Two steel straps hold down a moulded plastic water tank that weighs over 100 kg when full. The straps are bent to a fixed shape, but the tank's height scatters by up to 1.5 mm either way. We need something between strap and tank that keeps every tank firm without marking it.

Each strap is 30 wide and lies in a groove 30.6 wide across the tank's top. Strap and groove are flat for 160 either side of the middle, then both curve down. With a tank of nominal height, the gap between them is 5 mm. The straps are screwed down to their stops, so the gap can't be adjusted. Splashes happen at filling. Two per sweeper, 200 a year.

Since the strap can't follow the tank, the pad has to. I use a strip of closed-cell EPDM foam, 7 mm thick, laser-cut from sheet. Open cells would soak up the splashes and keep the strap wet.

In the nominal 5 mm gap it is pressed by 2 mm. With the tallest tank the gap is 3.5 mm and the foam is at half its height. With the lowest it is 6.5 mm, and half a millimetre of squeeze remains. A 5 mm pad would be loose on every tank below nominal.

It is 28 mm wide, 1 mm inside the strap's edges, so it doesn't catch on the groove's flanks as the strap comes down. Its 320 mm length covers exactly the flat part. On the curves it would wrinkle. The corners are rounded by 3 mm against peeling, and it is glued to the strap so that it comes off with it when the tank is lifted out.

CAD program (CadQuery, mm):

```python
"""Strap pad."""

import cadquery as cq

FOAM_T = 7
TANK = (660, 400, 460)
TANK_R = 40
STRAP_W = 30


def make_strap_pad():
    """Takes up the scatter of the moulding."""
    return (
        cq.Workplane("XY")
        .rect(STRAP_W - 2, TANK[1] - 2 * TANK_R)
        .extrude(-FOAM_T)
        .edges("|Z")
        .fillet(3)
    )


result = make_strap_pad()
```
